Left half of the cowl round a drone's fuel cell and motor. It comes off for service. Datum: the cowl's front edge, on the motor's axis.

- Five nearly round frames, 63, 160, 245, 374 and 482 mm aft, measure about 107, 149, 156, 156 and 156 mm in height and 3.4 % less in width, since each side is an arc with 2 degrees of draft. Their centres lie 14, 34, 37, 37 and 37 mm below the axis. On this side they hold eight M3 inserts.
- In front a 62 mm spinner turns. The gas system needs cover until 750 mm aft.
- The nacelle hangs from above, by mounts between 210 and 462 mm aft.
- A flush air inlet, 79 mm long and 34 mm high at its rear, starts 46 mm aft. The motor needs some air of its own.
- The other half meets it on the middle plane. Behind the last frame, two strips bonded inside this half back the joint from 496 to 720 mm aft, and the other half is screwed to a former bonded in this half at 726 mm.
- Wind at 20 m/s, full sun. Two in each aircraft, 40 a year. The shop can't laminate.

This surface curves both ways, is 759 mm long and must stay thin. Vacuum-forming ASA sheet does that with one mould, and ASA stands the sun. The wall is 0.95 mm. The frames and the former give the shape its support, so the shell only carries the wind.

To leave the mould, the section is an arc a little short of a half circle, with 2 degrees of draft at each edge. The edge is trimmed 0.5 mm short of the middle plane, so that the two halves don't push each other apart before they seat on the frames. Trimming holds only about 0.3 mm: an edge set back 0.08 mm could end 0.22 mm past the plane, while this one stays at least 0.2 mm short of it. I ask the designer of the other half for the same 0.5 mm. The joint is then 1 mm wide, or 0.4 to 1.6 mm as the trimming falls.

The nose starts at a radius of 31 mm, flush with the spinner at top and bottom; at the side the draft leaves it 1.1 mm inside. The body grows to 79 mm and tapers to 10 mm at the tail. After forming I trim the inlet, a slot along the crown for the mounts, eight 3.4 mm screw holes, and three 8 mm vents: two near the nose for the motor, and one behind it, 89 mm aft.

CAD program (CadQuery, mm):

```python
"""Left nacelle shell. x runs aft, y to the right, z up; the cowl's front edge, on the motor's axis, is at (394, 0, 411)."""

import math
import cadquery as cq

COWL = 0.95
DRAFT = 2
SEAM = 0.5  # a formed half stops so far short of the middle plane; trimming holds about 0.3
SKIRT = 4  # the room in a shell runs on past its rim
NACELLE = [(394, 31, 411), (430, 45, 404), (480, 62, 391), (540, 74, 379), (610, 79, 374), (860, 79, 374), (950, 74, 375),
           (1030, 61, 376), (1090, 45, 376), (1130, 29, 376), (1146, 18, 376), (1153, 10, 376)]
INLET = [(440, 378.5), (480, 383), (519, 392), (519, 358), (480, 368), (440, 374)]
VENT, VENT_AT, CHIN_VENTS = 8, (409, 409), ((409, -74), (483, -68))  # the chin's: station, degrees above the side
MOTOR_FRAME_X = 457
INLET_FRAME_X = 554
FAN_FRAME_X = 639
CRADLE_X = (768, 876)
HANGER_SLOT = ((604, 856), 448)
COWL_SCREWS = {MOTOR_FRAME_X: (-74, 45), INLET_FRAME_X: (-55, 55), FAN_FRAME_X: (-62,), CRADLE_X[0]: (-62,), CRADLE_X[1]: (-45, 62)}  # degrees above the side


def polar(radius, degrees):
    return radius * math.cos(math.radians(degrees)), radius * math.sin(math.radians(degrees))


def faired(rows, share):
    """The row at a share of the way along a curve that passes through the rows and never overshoots them."""
    steps = [math.hypot(b[0] - a[0], max(abs(v - u) for u, v in zip(a[1:], b[1:]))) for a, b in zip(rows, rows[1:])]
    rates = [[(v - u) / h for u, v in zip(a, b)] for a, b, h in zip(rows, rows[1:], steps)]
    slopes = [rates[0], *([2 * p * q / (p + q) if p * q > 0 else 0 for p, q in zip(a, b)] for a, b in zip(rates, rates[1:])), rates[-1]]
    s, i = share * sum(steps), 0
    while i < len(steps) - 1 and s > steps[i]:
        s, i = s - steps[i], i + 1
    t, h = s / steps[i], steps[i]
    return [(1 + 2 * t) * (1 - t) ** 2 * a + t * (1 - t) ** 2 * h * p + t * t * (3 - 2 * t) * b + t * t * (t - 1) * h * q
            for a, b, p, q in zip(rows[i], rows[i + 1], slopes[i], slopes[i + 1])]


def share_at(rows, x):
    low, high = 0, 1
    for _ in range(30):
        middle = (low + high) / 2
        low, high = (middle, high) if faired(rows, middle)[0] < x else (low, middle)
    return low


def sloped(rows, share):
    a, b = faired(rows, share - 0.0005), faired(rows, share + 0.0005)
    return faired(rows, share), [(q - p) / (b[0] - a[0]) for p, q in zip(a, b)]


def shares(start, end, count):
    """Section places that lie closer toward both ends."""
    return [start + (end - start) * (i / (count - 1) - 0.115 * math.sin(2 * math.pi * i / (count - 1))) for i in range(count)]


def cowl_row(x, wall):
    """Station, radius and centre of a nacelle, a wall inside its skin."""
    (_, radius, centre), (_, rate, rise) = sloped(NACELLE, share_at(NACELLE, x))
    top, bottom = centre + radius - wall * math.hypot(1, rise + rate), centre - radius + wall * math.hypot(1, rise - rate)
    return x, (top - bottom) / 2, (top + bottom) / 2


def cowl_half(wall=0):
    """Each half is one arc, a little short of a half circle, for draft."""
    sections = []
    for share in shares(0, 1, 32):
        x, radius, centre = cowl_row(faired(NACELLE, share)[0], wall)
        section = (
            cq.Workplane("YZ", origin=(x, 0, 0))
            .moveTo(0, centre - radius)
            .threePointArc((radius * math.tan(math.radians(45 - DRAFT / 2)), centre), (0, centre + radius))
        )
        if wall:
            section = section.lineTo(-SKIRT, centre + radius).lineTo(-SKIRT, centre - radius)
        sections.append(section.close().val())
    return cq.Workplane(obj=cq.Solid.makeLoft(sections))


def cowl_spot(x, degrees):
    """A point of a nacelle's skin, so many degrees above its side, and the normal there."""
    def hit(station, angle):
        _, radius, centre = cowl_row(station, 0)
        y, z = polar(radius / math.cos(math.radians(DRAFT)), angle)
        return cq.Vector(station, y - radius * math.tan(math.radians(DRAFT)), centre + z)
    return hit(x, degrees), (hit(x, degrees + 0.5) - hit(x, degrees - 0.5)).cross(hit(x + 1, degrees) - hit(x - 1, degrees)).normalized()


inlet = (
    cq.Workplane("XZ")
    .moveTo(*INLET[0])
    .threePointArc(*INLET[1:3])
    .lineTo(*INLET[3])
    .threePointArc(*INLET[4:])
    .close()
    .extrude(100, both=True)
    .edges("|Y")
    .fillet(1.8)
)

(front, rear), level = HANGER_SLOT
hanger_slot = (
    cq.Workplane("XZ", origin=((front + rear) / 2, 0, level + 10))
    .rect(rear - front, 20)
    .extrude(100, both=True)
    .edges("|Y")
    .fillet(4)
)

vent = cq.Workplane("XZ").center(*VENT_AT).circle(VENT / 2).extrude(100, both=True)

# Trims the edge of the shell back from the middle plane.
seam = cq.Workplane("XY").box(4000, 10 + SEAM, 4000, centered=(True, False, True)).translate((0, -10, 0))

shell = cowl_half().cut(cowl_half(COWL)).cut(seam).cut(inlet).cut(hanger_slot).cut(vent)

shell_screws = [cowl_spot(x, degrees) for x, angles in COWL_SCREWS.items() for degrees in angles]
for d, spots in ((3.4, shell_screws), (VENT, [cowl_spot(*spot) for spot in CHIN_VENTS])):
    for at, way in spots:
        shell = shell.cut(cq.Workplane(obj=cq.Solid.makeCylinder(d / 2, 5, at + way * 2, way * -1)))

result = shell.mirror("XZ")
```
